- Keeps hair clippings and drips in a trimmer's head from running down the motor shaft into the handle.
- Datum: the middle of the seal's groove on the shaft's axis; the wet side is up.
- Shaft: 1.5 mm, round, 8,000 rpm.
- Groove: in two plastic halves that close on it from the sides. It runs from radius 2.1 to 3.6 and is 1.6 high at its mouth, 1.4 at its bottom.
- Above: a coupling of 3.6 mm diameter turns with the shaft, its foot 1.0 above the datum. The seal must not touch it.
- The motor has only about 0.45 mNm, most of it wanted for cutting.
- Grease is allowed. 300,000 a year.

With so little torque to spare, the seal needs a soft, thin lip, so I mould it in silicone and grease it. The lip's bore is 1.3 mm, which is 0.1 mm tight a side on the shaft. It is 0.5 mm thick there and leans toward the wet side. Its drag is to be tested.

The rim is 1.8 mm high and gets squeezed to between 1.6 and 1.4 mm. Rubber doesn't shrink when squeezed, it moves. If it filled the groove, it would push inward and curl the lip up against the coupling. So the rim is only 6.8 mm across in a groove of 7.2, with its outer corners rounded by 0.85 mm, and it fills a little over four fifths of the space. It spreads outward, and the lip's top, 0.6 mm above the middle as moulded, starts 0.4 mm below the coupling. Squeezing the rim takes up part of that gap. So does the shaft, which spreads the sloping lip by 0.1 mm a side and tips it up. If the lip only hinged at its root, 1.55 mm further out and 0.55 mm lower, its end would come 0.1 mm nearer to the root and rise by √(1.55² + 0.55² - 1.45²) - 0.55 = 0.23 mm, and 0.17 mm would be left for the squeeze. The rubber also gives, so the lip should rise less, but the gap is to be measured on the first seals, with shaft and groove in place.

The model, in CadQuery:

```python
"""Shaft seal. The neck's groove squeezes its rim; its greased lip points at the wet side and runs on the round part of the motor's shaft."""

import cadquery as cq

FRONT = "XZ"  # an upright plane through the shaft's axis
PLAY = 0.1
HUB_D = 3.6
NECK_BORE_R = 3.6
SHAFT_D = 1.5
THROAT_R = HUB_D / 2 + 3 * PLAY
SEAL_H = 1.8
LIP_T = 0.5
LIP_GRIP = 0.2
SEAL_ROOM, SEAL_ROUND = 0.2, 0.85  # the squeezed rim spreads outward into this room, so the lip stays clear of the coupling


def profile(*corners):
    """A closed outline through (x, y) or (x, y, corner radius)."""
    points = [corner[:2] for corner in corners]
    outline = cq.Sketch().polygon(points + points[:1])
    for x, y, radius in (corner for corner in corners if len(corner) == 3):
        outline = outline.reset().vertices(cq.selectors.NearestToPointSelector((x, y, 0))).fillet(radius)
    return outline.reset()


lip, inner, outer, half = (SHAFT_D - LIP_GRIP) / 2, THROAT_R + PLAY, NECK_BORE_R - SEAL_ROOM, SEAL_H / 2
seal = (
    cq.Workplane(FRONT)
    .placeSketch(profile((lip, PLAY), (inner, -LIP_T), (inner, -half, 0.2), (outer, -half, SEAL_ROUND), (outer, half, SEAL_ROUND), (inner, half, 0.2),
                         (inner, PLAY, 0.2), (lip, PLAY + LIP_T)))
    .revolve(360, (0, 0, 0), (0, 1, 0))
)

result = seal
```
